- Holds a receipt printer and its paper roll in a payment kiosk. The roll is changed from behind.
- Datum: printer's centreline, on top of a level steel ledge and 45 behind its front edge; x right, y rearward, z up.
- Ledge: y -45 to -5, with M4 threads at x ±25, y -30 and -14.
- Printer: 76 wide, stands at y -121 to -37; M3 screws from below at x ±26, y -104 and -59. Its nose, 90 wide, reaches forward to y -129 from z 24 up.
- Roll: 80 mm across, 57.5 wide, 0.23 kg, centred at y 62, z 14. It turns on a level spindle that an M5 screw holds at its left end, and slides off to the right.
- A door contact, 36 x 11 x 8, is stuck under the front edge.
- Room: the front panel is at y -133; x ±50. The contact's magnet, on the panel at z -11 to 0, reaches back to y -125.5. The panel is lifted 18 to come off.
- Dry inside, hands at each roll change.
- Needed: 300 a year.

Printer and roll must keep their places to each other, so one piece holds both. It is a channel of 2 mm galvanised steel, laser-cut and folded, 92 mm wide with 14 mm sides. It runs from y -122 to 14, which leaves 11 mm to the front panel, and 3.5 mm to the magnet as it rises past the front edge with the panel.

The floor stops at y 14 because the roll starts at y 22 and hangs below floor level. Only the left side runs on, as an arm to y 76. The right stays open, so a roll slides straight off its spindle.

The arm rises to z 40 and is 36 mm high where it leaves the floor. The roll's weight, 48 mm out, gives 2.3 x 48 / 432 = 0.3 MPa there. Hanging 45 mm to the side, it also twists the arm with 2.3 x 45 x 3 / (36 x 2²) = 2.2 MPa. Both are small, so the depth is for stiffness under a hand.

Hands reach in for the roll past two corners that would be sharp points if left square in 2 mm sheet. So the arm's lower one at y 76, z 4 is rounded to 10 mm, like the two above it, and the right side's upper one at y 14, z 14 to 5 mm. All edges are deburred.

CAD program (CadQuery, mm):

```python
"""Printer shelf. A channel whose left side runs on as an arm, and carries the paper spindle behind the printer. All edges are deburred."""

import cadquery as cq

T = 1.5  # the front panel's thickness
T2 = 2
SLOT_SEAL = 4.4
CLEAR = {3: 3.4, 4: 4.5, 5: 5.5, 8: 9, 10: 12}  # clearance holes by thread
TORSO_D = 270
FACE_Y = -TORSO_D / 2
PLATE_TOP = 372
NOSE_Y = FACE_Y + T + SLOT_SEAL  # front of the printer's nose, a squeezed seal behind the panel; PRINTER_SCREWS are measured from it
SHELF_W, SHELF_FRONT, SHELF_BACK, SHELF_RIM, SHELF_ARM = 92, -122, 14, 14, 40
SHELF_SCREWS = [(x, y) for x in (-25, 25) for y in (-30, -14)]
PRINTER_SCREWS = [(x, y) for x in (-26, 26) for y in (25, 70)]
ROLL_Y, ROLL_Z = 62, 386  # the web leaves the roll's top, coated face up: 8 degrees down to the inlet when full, 9 up when spent


def channel(t, length, w, h):
    """A U-section along y, centred on the origin, with its web on the XY plane."""
    inside = (
        cq.Workplane("XY", origin=(0, 0, t))
        .box(w - 2 * t, length, h, centered=(True, True, False))
        .edges("|Y and <Z")
        .fillet(t)
    )
    return (
        cq.Workplane("XY")
        .box(w, length, h, centered=(True, True, False))
        .edges("|Y and <Z")
        .fillet(2 * t)
        .cut(inside)
    )


side, high, end = -SHELF_W / 2, ROLL_Z - PLATE_TOP, ROLL_Y + 14

shelf = (
    channel(T2, SHELF_BACK - SHELF_FRONT, SHELF_W, SHELF_RIM)
    .translate((0, (SHELF_FRONT + SHELF_BACK) / 2, 0))
    .edges("|X and >Z and >Y")
    .edges(">X")
    .fillet(5)  # the right side's rear corner, which hands pass at each roll change
)

arm = (
    cq.Workplane("YZ", origin=(side, 0, 0))
    .polyline([
        (SHELF_BACK - 60, SHELF_RIM),
        (SHELF_BACK, SHELF_RIM),
        (SHELF_BACK, 2 * T2),
        (end, 2 * T2),
        (end, SHELF_ARM),
        (SHELF_BACK - 20, SHELF_ARM),
    ])
    .close()
    .extrude(T2)
    .edges("|X and (>Y or >Z)")
    .fillet(10)  # all but the corners where the arm joins the side
)

result = (
    shelf.union(arm)
    .copyWorkplane(cq.Workplane("YZ", origin=(side, 0, 0)))
    .pushPoints([(ROLL_Y, high)])
    .circle(CLEAR[5] / 2)
    .cutThruAll()
    .copyWorkplane(cq.Workplane("XY"))
    .pushPoints(SHELF_SCREWS)
    .circle(CLEAR[4] / 2)
    .cutThruAll()
    .copyWorkplane(cq.Workplane("XY", origin=(0, NOSE_Y, 0)))
    .pushPoints(PRINTER_SCREWS)
    .circle(CLEAR[3] / 2)
    .cutThruAll()
)
```
